- Job: ties the two lower rails of a wheeled robot's welded frame together, at front and rear.
- Datum: the frame's centre line. The rails run lengthwise with their centre lines 115 mm to each side.
- The rails are 25 mm square aluminium tubes, and their ends are cut at 45° for a flush corner.
- Load: when a wheel strikes a kerb, a buffer pushes down with 3.9 kN, 50 mm outboard of one rail. Upper and lower rails, 106 mm apart, share that moment, so this piece sees about 1.9 kN along its length.
- Hot, dusty floor; the whole frame is coated after welding.
- 100 a year.

The corner is already set by the rails, so the same 25 mm square section, mitred at both ends, closes it without open tube ends where dust could collect. The piece is 230 mm long on its centre line, 255 mm on the long side and 205 mm on the short one.

I use 6063-T6 tube, which welds readily to the aluminium rails. With a 1.5 mm wall the section is 25² − 22² = 141 mm², so 1.9 kN gives 13 MPa. That is low even for metal softened beside a weld.

Two saw cuts make the part. It needs no holes, since everything that joins it is welded.

The model, in CadQuery:

```python
"""Cross member."""

import cadquery as cq

TUBE = 25
TUBE_WALL = 1.5
RAIL_Y = 115
height = TUBE
wall = TUBE_WALL
length = 2 * RAIL_Y

long_side = length / 2 + TUBE / 2
short_side = length / 2 - TUBE / 2

bore = cq.Workplane("XY").box(length + 2 * TUBE, TUBE - 2 * wall, height - 2 * wall)

result = (
    cq.Workplane("XY")
    .polyline(
        [
            (-short_side, -TUBE / 2),
            (short_side, -TUBE / 2),
            (long_side, TUBE / 2),
            (-long_side, TUBE / 2),
        ]
    )
    .close()
    .extrude(height / 2, both=True)
    .cut(bore)
)
```
